Closing the electronics of a curved 45° track segment against water jets is the job of this cover, of which 3,000 a year are needed. It seals at height 112.5 mm round a chamber that reaches from 100.7 to 206 mm from the arc's centre, leaves M6 base screws at radius 213.5 mm and ±13.6° reachable, and ends short of a rail at radius 220 mm; above it a carrier's arm sweeps outside radius 190 mm from height 118 mm up, with magnets that sensors below the cover must read. Given along each end plane and inward from it, a data socket of 17 × 5.5 mm sits at 134/14.5 mm with M2.5 screws 16.4 mm to each side, a bridge seals round it outside a 24 × 12 mm opening and is held by M3 screws at 158/6.6 and 116/34 mm at height 136 mm, and four lamps at 10 mm pitch shine up 157.6 mm from the centre. The housing holds and earths the cover by five M3 screws, one at radius 215.5 mm in the middle and two at each end, at 215.5/4.6 and 105.8/4.6 mm; two 3 mm dowels at radius 215 mm and ±18° stand 2.2 mm out of it.

The sensors must see magnets through this cover, so it can't be magnetic steel. A380 is non-magnetic, and die casting forms the hood, wells and bosses in one shot, which suits 3,000 a year.

Under the arm the cover is a 4 mm flange with its top at 116.5 mm, 1.5 mm below the passing magnets. Behind it the hood rises to 132.7 mm. Its front starts at radius 188.3 mm and leans back by 5°, which clears the arm and frees the die. The roof is 3 mm thick, and 2.3 mm where it is sunk round the bridges' pads.

Four bosses bring the bridge's threads up to 136 mm. With fully round feet, the two at 158/6.6 mm would jut 0.4 mm past the hood's end walls, an undercut that would hold the casting in the die. So these two are cut off parallel to the leaning walls and 0.1 mm inside them, which still leaves 1.9 mm beside the threads. Each data socket is fastened from inside, and a raised pad round its opening gives the bridge a sealing face. A rib under the roof lengthens the four 3 mm lamp holes to 5.2 mm, for sealing in light pipes.

The lower face is milled and has a gasket groove 2.6 mm wide and 1.5 mm deep. Notches 11.4 mm wide keep the base screws open to a key. Paint covers the outside except the five countersinks, which stay bare so that the screws earth the cover.

The part in CadQuery (millimetres):

```python
"""Top cover."""

import cadquery as cq
from math import cos, radians, sin, sqrt, tan

SIDES = (1, -1)
HALF = 22.5  # eight segments close a circle
HEIGHT = 136
LEAD_IN = 0.3  # chamfer on every locating hole
DOWEL_PLAY, DOWEL_ROOM = 0.03, 0.7  # the dowels are glued into the housing and slip into reamed holes here, this much wider and deeper
COVER_GAP = 0.4
STEP_R = 220
REAR_X = 94.7
DECK_Z = 112.5
WALL, CHAMBER_R, CHAMBER_FILLET = 6, 206, 3.5  # electronics chamber
COLUMN_R = 213.5
COLUMN_A = 13.6
COLUMN_WALL_R = 11.5
TOP_DOWEL_AT = (215, 18)
TOP_DOWEL_OUT = 2.2
FLANGE_Z, ROOF_Z, ROOF_T = 116.5, 132.7, 3
HOOD_R, HOOD_X, HOOD_W, HOOD_DRAFT, HOOD_NOTCH_R = 188.3, 97.6, 1.4, 5, 6.8
EDGE_DRAFT, CORE_DRAFT = 1.2, 3  # flange edges lean out of the die
NOTCH_W = 11.4
SCREW_W, SCREW_FRONT_R, SCREW_REAR_U, SINK_D = 4.6, 215.5, 105.8, 7.2
REAR_RELIEF_R = 10.5  # the chamber's wall swells round the screws
PORT_AT, PORT_SIZE, PORT_DEPTH = (134, 14.5), (24, 12), 4.5
PORT_WINDOW, WELL_Z, PORT_SCREW_U = (17.4, 5.9), 125.5, 16.4  # floor of the data port, and its connector's screws
LAND_U, LAND_W, LAND_DEPTH = 153.5, 29.5, 0.7
PAD_SIZE, PAD_RISE = (34, 21), 0.5
BRIDGE_BOSSES, BOSS_D, BOSS_BLEND = ((158, 6.6), (116, 34)), 7.8, 0.4
BOSS_SETBACK = 0.1  # how far inside the hood's leaning end walls the bosses beside them are cut off
LAMP_X, LAMP_PITCH, LAMP_D, LAMP_BOSS_Z = 157.6, 10, 3, 127.5
GROOVE_OUT = 2.7
GROOVE_W = 2.6
GROOVE_DEPTH = 1.5
PORT_GASKET_GAP = 1.3
SMALL_DOWEL_HOLE = 3 + DOWEL_PLAY
LAMP_Y = [(k - 1.5) * LAMP_PITCH for k in range(4)]
PORT_SEAT_Z = WELL_Z - PORT_GASKET_GAP


def polar(r, a):
    return r * cos(radians(a)), r * sin(radians(a))


def at_end(u, w, side=1):
    c, s = polar(1, HALF)
    return u * c + w * s, side * (u * s - w * c)


def end_spot(u, w, side):
    """A place near an end face, with its X along that face."""
    return cq.Location((*at_end(u, w, side), 0), (0, 0, 1), side * HALF)


def level(z):
    return cq.Workplane("XY", origin=(0, 0, z))


COLUMNS = [polar(COLUMN_R, s * COLUMN_A) for s in SIDES]
REAR_SCREWS = [at_end(SCREW_REAR_U, SCREW_W, s) for s in SIDES]
TOP_SCREWS = [(SCREW_FRONT_R, 0), *[at_end(SCREW_FRONT_R, SCREW_W, s) for s in SIDES], *REAR_SCREWS]
TOP_DOWELS = [polar(TOP_DOWEL_AT[0], s * TOP_DOWEL_AT[1]) for s in SIDES]
PORT_SCREWS = [at_end(PORT_AT[0] + k * PORT_SCREW_U, PORT_AT[1], s) for s in SIDES for k in SIDES]
BOSSES = [at_end(*b, s) for b in BRIDGE_BOSSES for s in SIDES]
BOSS_TAP = (3, 6.5, 7.5)
PORT_TAP = (2.5, 4.8, 5.7)
PITCH = {2.5: 0.45, 3: 0.5, 4: 0.7, 5: 0.8, 6: 1}


def wedge(front, rear, inset=0):
    """An arc in front, flat behind, and set in from both end faces."""
    u_front, u_rear = sqrt(front**2 - inset**2), (rear - inset * sin(radians(HALF))) / cos(radians(HALF))
    outline = (
        cq.Workplane("XY")
        .moveTo(*at_end(u_front, inset, -1))
        .threePointArc((front, 0), at_end(u_front, inset))
        .lineTo(*at_end(u_rear, inset))
        .lineTo(*at_end(u_rear, inset, -1))
        .close()
    )
    return cq.Sketch().face(outline.val())


def hood_plan(front, rear, inset, notch, radius=0):
    """A wedge with its rear corners cut away round the screws."""
    spots = [cq.Location((*p, 0), (0, 0, 1), 180) for p in REAR_SCREWS]
    plan = wedge(front, rear, inset).push(spots).circle(notch, mode="s").reset()
    return plan.vertices().fillet(radius).reset() if radius else plan


def opening():
    """The electronics chamber; at the top it also takes in the sensor board's ledges."""
    return (
        hood_plan(CHAMBER_R, REAR_X + WALL, WALL, REAR_RELIEF_R)
        .push(COLUMNS)
        .circle(COLUMN_WALL_R, mode="s")
        .reset()
        .vertices()
        .fillet(CHAMBER_FILLET)
        .reset()
    )


def seal_groove(width, depth):
    outline = opening().wires().val()
    outer, inner = (outline.offset2D(GROOVE_OUT + s * width / 2)[0] for s in SIDES)
    return cq.Workplane(obj=cq.Solid.extrudeLinear(outer, [inner], cq.Vector(0, 0, depth)))


def blind_tap(size, thread, depth):
    """A tapped hole from z = 0 down, at the major diameter as far as the thread goes."""
    core = (size - PITCH[size]) / 2
    return (
        cq.Workplane("XZ")
        .polyline([(0, 0), (0, -depth - core * tan(radians(20))), (core, -depth), (core, -thread), (size / 2, -thread), (size / 2, 0)])
        .close()
        .revolve(360, (0, 0, 0), (0, 1, 0))
    )


def locating_hole(d, depth):
    """A plain hole from z = 0 down, with its lead-in."""
    return (
        cq.Workplane("XZ")
        .polyline([(0, 0), (0, -depth), (d / 2, -depth), (d / 2, -LEAD_IN), (d / 2 + LEAD_IN, 0)])
        .close()
        .revolve(360, (0, 0, 0), (0, 1, 0))
    )


def thread_boss(r_low, r_high, height):
    """A cone from z = 0 down."""
    return cq.Workplane(obj=cq.Solid.makeCone(r_low, r_high, height, cq.Vector(0, 0, -height)))


def upturned(tool):
    return tool.rotate((0, 0, 0), (1, 0, 0), 180)


def at_each(tool, points, z):
    """Copies of a tool at all the points, at height z."""
    return level(z).pushPoints(points).eachpoint(lambda loc: tool.val().moved(loc), True)


def end_rects(u, w, size, radius, z):
    """A rounded rectangle along each end face, at height z."""
    outline = cq.Sketch().rect(*size).vertices().fillet(radius).reset()
    return level(z).placeSketch(*[outline.moved(end_spot(u, w, s)) for s in SIDES])


def inner_edges(body, z):
    """The edges of everything that stands in or pierces the flat faces at height z."""
    faces = body.faces("|Z").filter(lambda f: abs(f.Center().z - z) < 0.01).vals()
    return body.newObject([e for f in faces for wire in f.innerWires() for e in wire.Edges()])


def hood_room():
    """The hollow of the top cover, before wells and bosses."""
    return (
        level(DECK_Z)
        .placeSketch(hood_plan(HOOD_R - 4, REAR_X + WALL, WALL - 0.5, REAR_RELIEF_R, 2.8))
        .extrude(ROOF_Z - ROOF_T - DECK_Z, taper=CORE_DRAFT)
        .faces(">Z")
        .edges()
        .fillet(1.2)
    )


def flange():
    """It stands back from the step too, so that the upper rail bears on the housing alone."""
    thickness = FLANGE_Z - DECK_Z
    body = level(DECK_Z).placeSketch(wedge(STEP_R - COVER_GAP, REAR_X, COVER_GAP)).extrude(thickness, taper=EDGE_DRAFT)
    notch_top = NOTCH_W + 2 * thickness * tan(radians(EDGE_DRAFT))
    for s in SIDES:
        plane = cq.Plane(
            origin=(*polar(COLUMN_R + 10, s * COLUMN_A), FLANGE_Z),
            xDir=(*polar(1, s * COLUMN_A), 0),
            normal=(0, 0, 1),
        )
        body = body.cut(cq.Workplane(plane).slot2D(20 + notch_top, notch_top).extrude(-thickness, taper=EDGE_DRAFT))
    return body


def bridge_boss():
    """From z = 0 on the roof, with a blend at its foot."""
    r, top = BOSS_D / 2, HEIGHT - ROOF_Z
    profile = (
        cq.Sketch()
        .polygon([(0, -1), (r + BOSS_BLEND, -1), (r + BOSS_BLEND, 0), (r - 0.05, 0), (r - 0.35, top), (0, top), (0, -1)])
        .vertices(cq.selectors.BoxSelector((1, -0.5, -1), (r, top + 1, 1)))
        .fillet(BOSS_BLEND)
        .reset()
    )
    return cq.Workplane("XZ").placeSketch(profile).revolve(360, (0, 0, 0), (0, 1, 0))


def top_cover_casting():
    ceiling, land = ROOF_Z - ROOF_T, ROOF_Z - LAND_DEPTH
    # a foot that juts past the end wall would hold the casting in the die
    bosses = (
        level(FLANGE_Z)
        .placeSketch(hood_plan(HOOD_R, HOOD_X, HOOD_W + BOSS_SETBACK, HOOD_NOTCH_R))
        .extrude(HEIGHT + 1 - FLANGE_Z, taper=HOOD_DRAFT)
        .intersect(at_each(bridge_boss(), BOSSES, ROOF_Z))
    )
    hood = (
        level(FLANGE_Z)
        .placeSketch(hood_plan(HOOD_R, HOOD_X, HOOD_W, HOOD_NOTCH_R))
        .extrude(ROOF_Z - FLANGE_Z, taper=HOOD_DRAFT)
    )
    cover = flange().union(hood)
    cover = cover.edges().filter(lambda e: FLANGE_Z + 1 < e.Center().z < ROOF_Z - 1).fillet(1.5)
    cover = cover.faces(">Z").edges().fillet(0.8)
    cover = inner_edges(cover, FLANGE_Z).fillet(0.8)
    # sunk lands with the raised pads that the data bridges seal on
    cover = cover.cut(end_rects(LAND_U - 35, LAND_W - 20, (70, 40), 9, land).extrude(LAND_DEPTH + 1))
    cover = cover.union(end_rects(*PORT_AT, PAD_SIZE, 7, land).extrude(PAD_RISE, taper=30))
    cover = cover.union(bosses).cut(hood_room())
    # inside: port wells, thread bosses and the light pipes' rib
    root = ceiling + 0.5
    well_size = (PORT_SIZE[0] + 5.5, PORT_SIZE[1] + 7.1)
    cover = cover.union(end_rects(PORT_AT[0], PORT_AT[1] - 0.8, well_size, 3, root).extrude(WELL_Z - root, taper=5))
    cover = cover.union(at_each(thread_boss(3, 3.4, root - WELL_Z - 0.5), BOSSES, root))
    rib = (
        cq.Workplane("XY", origin=(LAMP_X, 0, ceiling))
        .slot2D(3 * LAMP_PITCH + 6.4, 6.4, 90)
        .extrude(LAMP_BOSS_Z - ceiling, taper=6)
    )
    cover = cover.union(rib)
    cover = inner_edges(cover, ceiling).fillet(0.8)
    cover = cover.union(at_each(thread_boss(2.5, 3, root - PORT_SEAT_Z), PORT_SCREWS, root))
    pockets = (
        end_rects(*PORT_AT, PORT_SIZE, 2.5, land + PAD_RISE)
        .extrude(-PORT_DEPTH, taper=5)
        .faces("<Z")
        .edges()
        .fillet(0.6)
    )
    cover = cover.cut(pockets)
    cover = inner_edges(cover, land + PAD_RISE).fillet(0.4)
    cover = cover.cut(end_rects(*PORT_AT, PORT_WINDOW, 1, WELL_Z).extrude(ROOF_Z - WELL_Z))
    return cover.cut(seal_groove(GROOVE_W, GROOVE_DEPTH).translate((0, 0, DECK_Z)))


hole, port_hole = blind_tap(*BOSS_TAP), upturned(blind_tap(*PORT_TAP))
dowel_hole = upturned(locating_hole(SMALL_DOWEL_HOLE, TOP_DOWEL_OUT + DOWEL_ROOM))
cover = (
    top_cover_casting()
    .copyWorkplane(level(FLANGE_Z))
    .pushPoints(TOP_SCREWS)
    .cskHole(3.4, SINK_D, 90, FLANGE_Z - DECK_Z)
    .cut(at_each(hole, BOSSES, HEIGHT))
    .cut(at_each(port_hole, PORT_SCREWS, PORT_SEAT_Z))
    .cut(at_each(dowel_hole, TOP_DOWELS, DECK_Z))
    .copyWorkplane(level(ROOF_Z))
    .pushPoints([(LAMP_X, y) for y in LAMP_Y])
    .hole(LAMP_D, ROOF_Z - LAMP_BOSS_Z)
)

result = cover
```
